Under a lunar rover's deck, a level bar swings ±9° about an upright pivot at its middle and balances the two wheel rockers. The pivot post stands on its upper face, with a 39.95 mm spigot 4 mm long. Eight M5 x 70 screws on a 65 mm circle come from below, through the bar and 43 mm of post, into threads 15 mm deep. At 561 mm either side of the pivot, a rod end 14 mm thick hangs against the underside on an M10 x 35 bolt put in from below.

Both rod ends can pull the same way, level and square to the bar, with 2.7 kN each in Earth tests. Above the bar there is 33 mm of free height, and no pivot screw's head may stand out below it. One is needed a year, and it should be light.

Two equal pulls bend the bar in its own plane, like a beam held at its middle, so it needs width there and little at the ends. It tapers from 90 mm to 32 mm, in 25 mm plate. That thickness also gives the M10 bolts 21 mm of thread, without nuts.

The router cuts a tapered pocket in each arm from below, 21 mm deep. Edges about 8 mm wide and a 4 mm web remain. Where the pocket starts, 60 mm from the pivot, the moment is 2.7 kN x 0.501 m = 1.35 kN m. With a second moment of 815,000 mm⁴ the bending stress is about 75 MPa.

The pulls also twist the arms, for they act at the middle of the rod ends, 7 mm below the underside. An arm that is open below twists about a line some 6 mm above its upper face, so the lever is 7 + 25 + 6 = 38 mm and the torque 2.7 kN x 38 mm = 103 N m. Where the pocket starts, the two edges, 80 mm apart, take it as opposite forces of 1.3 kN, one up and one down, which fade over some 110 mm. That bends each edge with 1.3 kN x 110 mm = 143 N m. An edge of 8.4 x 25 mm has a section modulus of 875 mm³, so this adds at most about 160 MPa.

Together that is at most 235 MPa, half of the 470 MPa at which 7075-T6 plate yields. In Earth tests a shock may double the pull. On the Moon, at a sixth of the weight, there is ample room for a wheel dropping off a rock.

The middle stays solid round a 40 mm locating bore. The screw heads sit 8 mm deep, so they end 3 mm inside the underside, and the screws still reach 10 mm into their threads.

CAD program (build123d, mm):

```python
"""Differential bar."""

import math
from functools import cache
from build123d import *

CLEARANCE = {3: 3.4, 4: 4.5, 5: 5.5, 6: 6.6, 8: 9, 10: 11}
COUNTERBORE = {3: 6, 4: 8, 5: 10, 6: 11, 8: 15}
EDGE_BREAK = 0.3  # the lead-in of a milled bore
BODY_W = 1390
ROD_END_B = 14  # ball width
SLEW_N = 8  # pivot screws
SLEW_PCI = 65  # pivot screws' circle
PIVOT_L = 110
CRANK_T = 16
CRANK_X = BODY_W / 2 - PIVOT_L - 1
LINK_X = CRANK_X - CRANK_T - ROD_END_B / 2
BAR_T = 25
BAR_W = 90
BAR_TIP_W = 32
DOWN = (Align.CENTER, Align.CENTER, Align.MAX)
FLIP = Rot(180, 0, 0)


def sin(degrees):
    return math.sin(math.radians(degrees))


def tan(degrees):
    return math.tan(math.radians(degrees))


def outline(corners, plane=Plane.XY):
    """A closed sketch through corners (u, v) or (u, v, size): a positive size rounds the corner, a negative one chamfers it."""
    points, runs = [Vector(*c[:2]) for c in corners], []
    for k, corner in enumerate(corners):
        here, size = points[k], corner[2] if len(corner) > 2 else 0
        back, ahead = (points[k - 1] - here).normalized(), (points[(k + 1) % len(points)] - here).normalized()
        half = back.get_angle(ahead) / 2
        reach = size / tan(half) if size > 0 else -size
        crest = here + (back + ahead).normalized() * (size / sin(half) - size) if size > 0 else None
        runs.append((here + back * reach, crest, here + ahead * reach))
    with BuildSketch(plane) as sketch:
        with BuildLine():
            for (start, crest, end), (following, _, _) in zip(runs, runs[1:] + runs[:1]):
                if crest is not None:
                    ThreePointArc(start, crest, end)
                elif (end - start).length > 1e-6:
                    Line(start, end)
                if (following - end).length > 1e-6:
                    Line(end, following)
        make_face()
    return sketch.sketch


def ring(pcd, count, start=0, z=0):
    """Screw seats on a pitch circle; a seat's z points out of its hole."""
    return [Rot(0, 0, start + 360 * k / count) * Pos(pcd / 2, 0, z) for k in range(count)]


def grid(xs, ys, z=0):
    return [Pos(x, y, z) for x in xs for y in ys]


def both(size):
    return (-size, size)


def flipped(seats):
    return [seat * FLIP for seat in seats]


def drill(seats, d, depth, below=0):
    with Locations(*[seat * Pos(0, 0, -below) for seat in seats]):
        Cylinder(d / 2, depth, align=DOWN, mode=Mode.SUBTRACT)


def pilot(seats, d, depth):
    """A bore that locates, with its lead-in."""
    drill(seats, d, depth)
    with Locations(*seats):
        Cone(d / 2, d / 2 + EDGE_BREAK, EDGE_BREAK, align=DOWN, mode=Mode.SUBTRACT)


def counterbore(seats, m, depth, above):
    """The seats are the floors that the heads bear on."""
    drill(seats, CLEARANCE[m], depth)
    drill(seats, COUNTERBORE[m], above, -above)


BAR_SEATS = flipped(ring(SLEW_PCI, SLEW_N, 0, 8))


@cache
def make_differential_bar():
    with BuildPart() as bar:
        tip, half = LINK_X + BAR_TIP_W / 2, BAR_TIP_W / 2
        extrude(outline([(-tip, -half, 14), (-50, -BAR_W / 2, 100), (50, -BAR_W / 2, 100), (tip, -half, 14), (tip, half, 14), (50, BAR_W / 2, 100), (-50, BAR_W / 2, 100), (-tip, half, 14)]), amount=BAR_T)
        for s in (-1, 1):
            extrude(outline([(s * 60, -36, 7), (s * (LINK_X - 40), -11, 7), (s * (LINK_X - 40), 11, 7), (s * 60, 36, 7)]), amount=BAR_T - 4, dir=(0, 0, 1), mode=Mode.SUBTRACT)
        pilot([Pos(0, 0, BAR_T)], 40, BAR_T)
        counterbore(BAR_SEATS, 5, BAR_T, 8)
        drill(grid(both(LINK_X), [0], BAR_T), 10, BAR_T)
    return bar.part


result = make_differential_bar()
```
